The rear wall of a machine's column has two equal openings through which technicians reach a motor, a cable grip and pedestal screws. Each needs a cover.

- Opening: 440 mm wide and 340 high, corners of radius 10, in a flat 2 mm steel wall.
- The wall holds six M5 threads round the opening. From its centre they lie at x -230, 0 and 230, and at 180 above and below.
- The cover must keep dust out. Water jets and live parts are not a concern here.
- One person lifts it off and puts it back, so keep it under 5 kg.
- There is 30 mm of free wall round the opening. Above the lower opening hangs an air regulator, whose drain ends level with the middle top thread, 24 mm off the wall. An air tank about as wide as the opening stands in front of it, 126 mm off the wall, and reaches 60 mm above its centre.
- Bare hands hold it by the edge.
- Two per machine, 200 a year.

Dust only has to be kept out, so a flat plate lapping the wall is enough, without folds or gasket. I make it 480 × 380, which laps the opening by 20 mm on every side. The screws lie in the middle of that lap, 10 mm from the plate's edge.

At 2 mm thick, DC01 weighs 0.48 × 0.38 × 0.002 × 7,850 = 2.9 kg, light enough for one person. The six holes are Ø5.5 for M5, which gives the wall's threads some float.

The technician grips the edge, so the corners have radius 6 and the rim is broken 0.3 mm on both faces. The plate is symmetrical and fits either way up and at either opening. At the lower one the regulator's drain bars a straight key from the middle top screw, which takes a ball-end key held from slightly below. The middle bottom screw lies behind the tank and takes a short key, reached from the side. The drain also overlaps the plate's top edge by 10 mm, and the tank bars the way straight out, so the plate is slid off sideways along the wall. It passes behind the drain with 24 - 2 = 22 mm to spare.

CAD program (CadQuery, mm):

```python
"""Service panel."""

import cadquery as cq

EDGE_BREAK = 0.3  # on the cut edges of sheet that a hand meets
CLEAR = {3: 3.4, 4: 4.5, 5: 5.5, 6: 6.6, 8: 9, 10: 11, 12: 13.5, 16: 17.5, 20: 22}
SHEET = 2
SERVICE_OPENING = (440, 340)
SERVICE_LAP = 20

SERVICE_SCREWS = [(i * (SERVICE_OPENING[0] + SERVICE_LAP) / 2, j * (SERVICE_OPENING[1] + SERVICE_LAP) / 2) for i in (-1, 0, 1) for j in (-1, 1)]


def make_service_panel():
    """Covers either opening: the upper one leads to the motor, the lower to the cable grip and the pedestal's screws"""
    return (
        cq.Workplane("XY")
        .box(
            SERVICE_OPENING[0] + 2 * SERVICE_LAP,
            SERVICE_OPENING[1] + 2 * SERVICE_LAP,
            SHEET,
            centered=(True, True, False),
        )
        .edges("|Z")
        .fillet(6)
        .faces("<Z or >Z")
        .edges()
        .chamfer(EDGE_BREAK)
        .faces(">Z")
        .workplane()
        .pushPoints(SERVICE_SCREWS)
        .hole(CLEAR[5])
    )


result = make_service_panel()
```
